When a breaker closes without load, a cam hands the surplus energy to a hydraulic damper through a roller, which is carried between two rockers; 800 rockers are needed a year. From their 16 mm pivot, the cam's axis lies 90 mm below and 1 mm to the rear, and the roller's axis at rest 45 mm to the rear and 78 mm below; the roller is 32 mm across, on a 16 mm axle, and swings about 14° up and to the rear. There the damper's flat 25 mm button meets the rockers, its axis rising at 37.5°, and it must never touch the turning roller. The cam's hub, 54 mm across, turns in the same planes as the rockers, and the damper pushes back with an estimated 12 kN.

Each rocker guides the roller and passes half the damper's force, 6 kN. It is a flat 4 mm arm, laser cut from 16MnCr5, with its holes 90 mm apart.

The end by the roller is drawn out into a nose, rounded to 13 mm about a point 9 mm off the arm's line. It reaches 9 + 13 = 22 mm, while the roller reaches 16. So the button rests on the two noses, 6 mm clear of the roller; a plain eye of 13 mm radius would leave it pressing on the roller.

A round nose on a flat button gives high contact stress: 0.418 × √(6000 × 206,000 / (4 × 13)) = 2040 MPa. Hence the case-hardening. The inside corner at the nose has a 4 mm radius.

The damper pushes almost opposite the roller, so little bending reaches the arm, and 26 mm of width is enough. At rest it passes the cam's hub by 44 - 13 - 27 = 4 mm. The axle's seat is ground, with about 0.04 mm of play.

The model, in build123d:

```python
"""Brake rocker. The origin is on the pivot's axis, y runs to the rear and z up; the arm is drawn level, and at rest it slopes 60 degrees down."""

from math import acos, atan2, cos, degrees, radians, sin
from build123d import *

def polar(r, angle):
    return Vector(r * cos(radians(angle)), r * sin(radians(angle)))


def heading(v):
    return degrees(atan2(v.Y, v.X))


O = Vector(0, 0)
RIGHT = (1, 0, 0)
REAR = (0, 1, 0)
UP = (0, 0, 1)
RUN = 0.06  # half of it is added to the axle's seat; the ground axle measures 15.994
LOOSE = {d: d + 0.2 for d in (6, 8, 10, 12, 14, 16, 20, 25)}  # holes and slots in which a pin runs freely
THROUGH = (-1000, 1000)  # the span of a through cut
LINK_T = 4
PILLAR_D = 16
ROCKER_ARM = 90
ROCKER_R = 13
ROCKER_NOSE = 9
BRAKE_AXLE_D = 16


def circles(d, *places):
    with BuildSketch() as sketch:
        with Locations(*[Vector(p) for p in places or [O]]):
            Circle(d / 2)
    return sketch.sketch


def lever(*eyes):
    """Round eyes (place, radius), each joined to the next by tangents."""
    eyes = [(Vector(p), r) for p, r in eyes]
    with BuildSketch() as sketch:
        for (p, a), (q, b) in zip(eyes, eyes[1:]):
            way, spread = heading(q - p), degrees(acos((a - b) / (q - p).length))
            with BuildLine():
                first = ThreePointArc(p + polar(a, way + spread), p - polar(a, way), p + polar(a, way - spread))
                second = ThreePointArc(q + polar(b, way - spread), q + polar(b, way), q + polar(b, way + spread))
                Line(first @ 1, second @ 0)
                Line(second @ 1, first @ 0)
            make_face()
    return sketch.sketch


ACROSS = {"x": (Plane.YZ, Vector(RIGHT)), "y": (Plane.XZ, Vector(REAR)), "z": (Plane.XY, Vector(UP))}


def pad(axis, sketch, start, end, mode=Mode.ADD):
    plane, way = ACROSS[axis]
    extrude(sketch.moved(Pos(way * min(start, end)) * plane.location), abs(end - start), dir=way, mode=mode)


def cut(axis, sketch, start=THROUGH[0], end=THROUGH[1]):
    pad(axis, sketch, start, end, Mode.SUBTRACT)


def drill(axis, d, *places, span=THROUGH):
    cut(axis, circles(d, *places), *span)


def inside_corners(part):
    """The sharp inside edges of a lever that lies across x."""
    def sharp(edge):
        one, other = (face.normal_at(edge @ 0.5) for face in part.faces() if edge in face.edges())
        return one.get_angle(other) > 20 and edge.is_interior

    return part.edges().filter_by(Axis.X).filter_by(sharp)


with BuildPart() as part:
    pad("x", lever((O, ROCKER_R), ((ROCKER_ARM, 0), ROCKER_R), ((ROCKER_ARM, ROCKER_NOSE), ROCKER_R)), 0, LINK_T)
    fillet(inside_corners(part), LINK_T)
    drill("x", LOOSE[PILLAR_D])
    drill("x", BRAKE_AXLE_D + RUN / 2, (ROCKER_ARM, 0))

result = part.part
```
